We need the moving scale for the handwheel of a rotary table. One handwheel turn moves the table by 4 degrees, which is 240 minutes of arc.

- It sits on the handwheel's hub, 37.95 mm in diameter and 21 mm long, which ends at a 50 mm shoulder.
- At the hub's free end, 0.2 mm away, is a fixed vernier ring 54 mm across. Its lines divide one 2-minute space into six.
- The operator must be able to turn the scale to zero at any handwheel position with oily fingers, then fix it there.
- The axis comes down to 29 mm above the machine's bed when the worm is disengaged, and nothing may touch the bed.
- Quantity: 1,500 a year.

At 2 minutes a line, 240 minutes make 120 lines. On a 54 mm diameter they are 1.41 mm apart, easy to tell from each other, and the dial meets the vernier level. A larger dial would spread them further, but this one already leaves only 2 mm above the bed.

The dial is turned from free-cutting steel, and the lines are V-cuts 0.2 mm wide, open at the vernier's edge. Every fifth is 6 mm long and the others 3.5. Satin chrome protects it.

Without figures the 24 long lines look alike, and none of them is the zero. So they have engraved figures from 0 to 230 in tens, 2.5 mm high, in the 4 mm between these lines and the neck's chamfer. The widest figure takes 5.2 of the 7.1 mm from one long line to the next. The figures stand upright for the operator at the handwheel, and rise as it turns clockwise.

Its 21 mm length fills the hub. A 38 mm bore turns freely there for zeroing, and a radial M4 set screw fixes it. That screw sits in a shallow neck of 52 mm diameter, away from the lines. Beyond the neck is a 5 mm band with a diamond knurl, 0.35 mm deep, for oily fingers.

A plain set screw misses one need: when it faces the bed, the neck is only 6 mm above it, or 3 mm with the worm disengaged, and a 2 mm hex key with its 16 mm short arm can't get in. So the screw has a nylon tip and is set once, before the handwheel is fitted, to a drag of about 3 N at the knurl. That gives way to oily fingers but holds the dial, whose own weight of 1.8 N lies less than 0.1 mm off the axis: 0.2 N mm against 81. A drop of thread lock on the screw's outer threads keeps the setting. Zeroing then needs no key at any handwheel position. The screw is bought, so the model has only its hole.

The model, in FreeCAD:

```python
"""Dial. 120 ticks of 2 minutes, with figures in tens; the band beyond the neck has a diamond knurl."""

import FreeCAD as App
import Part
from FreeCAD import Vector
from math import cos, pi, radians, sin, tan

EDGE = 0.5  # usual chamfer
TICK_VEE = 60
TICK_W = 0.2
TICK_MID = 3.5
DIAL_TICK_LONG = 6
DIAL_D, DIAL_L, DIAL_TICKS, NECK_D, NECK_AT, NECK_W, DIAL_SCREW_ANGLE = 54, 21, 120, 52, 10.5, 5.5, 172
KNURLS, KNURL_DEEP, KNURL_TIP, KNURL_LEAD = 90, 0.35, 0.1, 180
DIAL_BORE = 38
FIGURE_W, FIGURE_H, FIGURE_LINE, FIGURE_DEEP = 1.4, 2.5, 0.2, 0.2  # engraved digits
FIGURE_STEP = 4  # degrees from digit to digit
FIGURE_AT = (DIAL_TICK_LONG + NECK_AT - EDGE) / 2
# Strokes of the digits 0 to 9, each from one column and row to another; both count from 0 to 2, from the lower left
DIGITS = [
    "0002 2022 0222 0020",
    "1012",
    "0222 2122 0121 0001 0020",
    "0222 2022 0121 0020",
    "0102 0121 2022",
    "0222 0102 0121 2021 0020",
    "0222 0002 0121 2021 0020",
    "0222 2022",
    "0002 2022 0222 0121 0020",
    "0222 0102 2022 0121 0020",
]
ORIGIN, AXIS = Vector(0, 0, 0), Vector(0, 0, 1)


def ticks(d, marks, width=TICK_W):
    """The V-cuts of a scale on diameter d, from the edge at z = 0; each mark is (angle, length)."""
    deep = width / 2 / tan(radians(TICK_VEE / 2))
    tip = Vector(d / 2 - deep, 0, 0)
    vee = Part.Face(
        Part.makePolygon([tip, Vector(d / 2 + deep, -width, 0), Vector(d / 2 + deep, width, 0), tip])
    )
    return [vee.extrude(Vector(0, 0, length)).rotated(ORIGIN, AXIS, angle) for angle, length in marks]


def engraved(strokes):
    """The cut of a digit at angle 0, with its head toward the vernier."""
    w, h = (FIGURE_W - FIGURE_LINE) / 2, (FIGURE_H - FIGURE_LINE) / 2
    bars = []
    for stroke in strokes.split():
        left, low, right, high = map(int, stroke)
        corner = Vector(
            DIAL_D / 2 - FIGURE_DEEP,
            (1 - right) * w - FIGURE_LINE / 2,
            FIGURE_AT + (1 - high) * h - FIGURE_LINE / 2,
        )
        bars.append(Part.makeBox(1, (right - left) * w + FIGURE_LINE, (high - low) * h + FIGURE_LINE, corner))
    if len(bars) == 1:
        return bars[0]
    return bars[0].multiFuse(bars[1:]).removeSplitter()


DIAL_MARKS = [(i * 360 / DIAL_TICKS, TICK_MID if i % 5 else DIAL_TICK_LONG) for i in range(DIAL_TICKS)]

band = DIAL_L - NECK_AT - NECK_W
grip_at = NECK_AT + NECK_W
profile = [
    (DIAL_BORE / 2 + EDGE, 0),
    (DIAL_D / 2, 0),
    (DIAL_D / 2, NECK_AT - EDGE),
    (DIAL_D / 2 - EDGE, NECK_AT),
    (NECK_D / 2, NECK_AT),
    (NECK_D / 2, grip_at),
    (DIAL_D / 2 - EDGE, grip_at),
    (DIAL_D / 2, grip_at + EDGE),
    (DIAL_D / 2, DIAL_L - EDGE),
    (DIAL_D / 2 - EDGE, DIAL_L),
    (DIAL_BORE / 2 + EDGE, DIAL_L),
    (DIAL_BORE / 2, DIAL_L - EDGE),
    (DIAL_BORE / 2, EDGE),
]
outline = Part.makePolygon([Vector(r, 0, z) for r, z in profile + profile[:1]])
dial = Part.Face(outline).revolve(ORIGIN, AXIS, 360)

outward = Vector(cos(radians(DIAL_SCREW_ANGLE)), sin(radians(DIAL_SCREW_ANGLE)), 0)
screw_at = Vector(0, 0, NECK_AT + NECK_W / 2)
dial = dial.cut(Part.makeCylinder(4 / 2, DIAL_D, screw_at, outward))  # M4, for the nylon-tipped screw

x, z = DIAL_D / 2 - KNURL_DEEP, DIAL_L - band / 2
vee = Part.Face(
    Part.makePolygon(
        [
            Vector(x, 0, z - KNURL_TIP / 2),
            Vector(x + 0.5, 0, z - KNURL_TIP / 2 - 0.5),
            Vector(x + 0.5, 0, z + KNURL_TIP / 2 + 0.5),
            Vector(x, 0, z + KNURL_TIP / 2),
            Vector(x, 0, z - KNURL_TIP / 2),
        ]
    )
)
for hand in (1, -1):
    reach = Vector(0, hand * pi * DIAL_D, KNURL_LEAD).normalize() * band
    groove = vee.translated(reach * -1).extrude(reach * 2)
    dial = dial.cut([groove.rotated(ORIGIN, AXIS, i * 360 / KNURLS) for i in range(KNURLS)])
dial = dial.cut(ticks(DIAL_D, DIAL_MARKS))

# Figures at the long ticks
digits = [engraved(strokes) for strokes in DIGITS]
figures = []
for i in range(0, DIAL_TICKS, 5):
    figure = str(2 * i)  # minutes
    for place, digit in enumerate(figure):
        angle = i * 360 / DIAL_TICKS + ((len(figure) - 1) / 2 - place) * FIGURE_STEP
        figures.append(digits[int(digit)].rotated(ORIGIN, AXIS, angle))
dial = dial.cut(figures)

result = dial
Part.show(result)
```
